A wheeled laboratory table sways lengthwise when someone pushes it with its wheels locked, and this piece stiffens each rear corner between the leg and the low rear rail. Taking the crossing of their centrelines as datum, the leg is 44.45 mm wide and free from 104 to 390 mm above it, the rail is 44.45 mm high and free for 560 mm inward, and the leg's front face lies 3.2 mm behind the rail's rear face; the push turns the leg about the datum with 128 Nm, either way. The table is used indoors and wiped down, and 800 pieces are needed a year.

The two faces are parallel and 3.2 mm apart, so a flat strip of that thickness touches both without a bend. I use S235 flat bar, 50.8 × 3.175 mm, sawn square to 465 mm.

Set at 48 degrees, with its ends near the two centrelines, it passes 234 mm from the datum. The 128 Nm then becomes about 550 N along the strip. In tension that is only 3 MPa; compression decides. Between the laps about 407 mm is free, and a strip of this section buckles there at about 1,700 N even with pinned ends, so it has more than three times the strength it needs.

Along its middle the strip overlaps each face by about 29 mm, enough for fillet welds along its edges. The square ends stay within the leg's width and the rail's height, so they need no mitre. It is powder-coated after welding.

The part in CadQuery (millimetres):

```python
"""Brace, drawn level about its own middle.

In place that middle lies 158 mm inward of the datum and 173 mm above it, and the strip rises at 48 degrees towards the leg.
"""

import cadquery as cq

IN = 25.4
BRACE_L = 465
BRACE_W = 2 * IN
BRACE_T = IN / 8

result = cq.Workplane("XY").box(BRACE_L, BRACE_T, BRACE_W)
```
